An arm that swings heavy tooling comes to rest on steel blocks at both ends of its 90 degrees. What touches the blocks is a cross pin through the arm, and that pin is your part.

Measured from the arm's middle plane, the arm's 28 mm bore runs from -54 to +54 mm. An M8 set screw in the arm meets the pin square at the middle. The blocks' hardened faces begin at 72 mm on each side. The lower pair are closed at 87 mm, so the pin must end short of that. The pin sits 110 mm from the pivot, and the greatest moment is 343 N m, shared by both sides.

It lands twice in every cycle, among weld spatter. It must slide in by hand and come out again when worn. We build 300 units a year, with one pin in each.

At 110 mm from the pivot, 343 N m becomes 3.1 kN, or 1.6 kN at each end. The middle of the contact lies about 24 mm outside the arm. That bends the pin with 38 N m, only 18 MPa at 28 mm, so wear matters more than strength. I use bright 16MnCr5 bar, case-hardened and ground between centres. The centre holes stay in the ends.

The pin is 27.98 mm in diameter, a hand fit in the bore. At 171 mm long it ends 85.5 mm from the middle and 1.5 mm short of the closed blocks. Some 12.5 mm of each end still bears on a block. The ends have 1 mm chamfers.

A turned groove, 9 mm wide and 25 mm across at its floor, takes the M8 set screw. It locates the pin endways and needs no clocking. A worn pin can be turned to a fresh side, and any burr from the screw stays below the ground surface.

CAD program (build123d, mm):

```python
"""Stop pin."""

import functools
import math
from build123d import *

LEAD = 0.5  # lead-in chamfer of bores, pins and spigots
SLIP = 0.02  # off a shaft that is pushed in by hand
STOP_PIN_D = 28
STOP_PIN_L = 171
STOP_GROOVE_D, STOP_GROOVE_W = 25, 9
CENTRE_D = 4  # centre holes, 60 degrees


def half_section(points):
    """The half section of a round piece about Z, from (diameter, z) corners."""
    with BuildSketch(Plane.XZ) as section:
        Polygon(*[(d / 2, z) for d, z in points], align=None)
    return section.sketch


def ring_section(inner, outer, z0, z1, lead_in=0, lead_out=0):
    """A plain ring's half section, with its bore's and its outside's edges chamfered."""
    a, b = lead_in, lead_out
    corners = [(inner, z0 + a), (inner + 2 * a, z0), (outer - 2 * b, z0), (outer, z0 + b), (outer, z1 - b), (outer - 2 * b, z1), (inner + 2 * a, z1), (inner, z1 - a)]
    return half_section(list(dict.fromkeys(corners)))


@functools.cache
def cutter(*steps, point=140, lead=0, lead_out=0):
    """A hole from z = 0 downward, as (diameter, depth) steps. point: the drill's angle, None for a flat floor."""
    first, (last, deep) = steps[0][0], steps[-1]
    corners, z = [(0, 0), (first + 2 * lead, 0)], -lead
    for d, depth in steps:
        corners += [(d, z), (d, -depth)]
        z = -depth
    if lead_out:
        corners[-1:] = [(last, lead_out - deep), (last + 2 * lead_out, -deep)]
    corners.append((0, -deep - (last / 2 / math.tan(math.radians(point / 2)) if point else 0)))
    with BuildPart() as hole:
        revolve(half_section(list(dict.fromkeys(corners))), Axis.Z)
    return hole.part


def sink_from(tool, normal, places):
    """Cuts a hole at each (x, y, z), into a face that looks along normal."""
    with Locations(*[Plane(origin=p, z_dir=normal).location for p in places]):
        add(tool, mode=Mode.SUBTRACT)


with BuildPart() as pin:
    Cylinder((STOP_PIN_D - SLIP) / 2, STOP_PIN_L)
    chamfer(pin.edges().filter_by(GeomType.CIRCLE), 2 * LEAD)
    revolve(ring_section(STOP_GROOVE_D, 2 * STOP_PIN_D, -STOP_GROOVE_W / 2, STOP_GROOVE_W / 2), Axis.Z, mode=Mode.SUBTRACT)  # for the set screw
    for s in (1, -1):
        sink_from(cutter((CENTRE_D, 0), point=60), (0, 0, s), [(0, 0, s * STOP_PIN_L / 2)])

result = pin.part
```
